- Carries the lower side of a floor robot's skin: a fixed cover above, a pull-off door below.
- Heights are from the floor, depths inward from the inner face of cover and door.
- Platform to hang from: underside at 383, edge 15 mm deep.
- Cover: one M5 screw at 265, with a 5 mm packer behind the cover.
- Door: two magnets, 20 mm across and 5 mm thick, at 163 and 205. They must stick to this part.
- Above a height of 145, a lifting deck passes 14 mm deep.
- Knobs below reach up to 146 and must stay free for the hand.
- A hand or knee may load the door's height with 100 N, in or out.
- Wet, with detergent.
- 800 a year.

Magnets need steel, and the gap between skin and deck is narrow, so this is a plain folded angle of 5 mm S235. It is laser-cut, bent once, welded under the platform and powder coated.

The upright leg lies 5 to 10 mm deep. The magnets and the packer fill the first 5 mm, and about 4 mm remains to the moving deck. The leg ends 150 mm above the floor: 3 mm below the lower magnet's edge and 4 mm above the knobs.

The top flange is 50 mm long and overlaps the platform by 40 mm. A tapped M5 hole at 265 takes the cover's screw, so no loose nut is needed behind it.

At 50 mm wide, 100 N between the magnets gives 20 Nm at the bend, or 96 MPa. The leg then gives by about 2.4 mm.

The part in CadQuery (millimetres):

```python
"""Skirt hanger. Holds the side cover, and the skirt door by its magnets; it ends above the knobs.

Drawn lying down: y is the height above the floor, and z points outward from the inner face of cover and door.
"""

import cadquery as cq

PLATFORM_Z = 383
MAGNET_T = 5
CHEEK_TOP = 142

HANGER_BOLT = (0, 265)
T = 5
RADIUS = 5

hanger = (
    cq.Workplane("YZ")
    .polyline([
        (PLATFORM_Z, -55),
        (PLATFORM_Z, -MAGNET_T),
        (CHEEK_TOP + 8, -MAGNET_T),
        (CHEEK_TOP + 8, -MAGNET_T - T),
        (PLATFORM_Z - T, -MAGNET_T - T),
        (PLATFORM_Z - T, -55),
    ])
    .close()
    .extrude(25, both=True)
    .edges(">Y and >Z")
    .fillet(RADIUS + T)
    .edges(cq.selectors.NearestToPointSelector((0, PLATFORM_Z - T, -MAGNET_T - T)))
    .fillet(RADIUS)
)

hanger = (
    hanger.faces(">Z")
    .workplane(origin=(*HANGER_BOLT, 0))
    .hole(5)
)

result = hanger
```
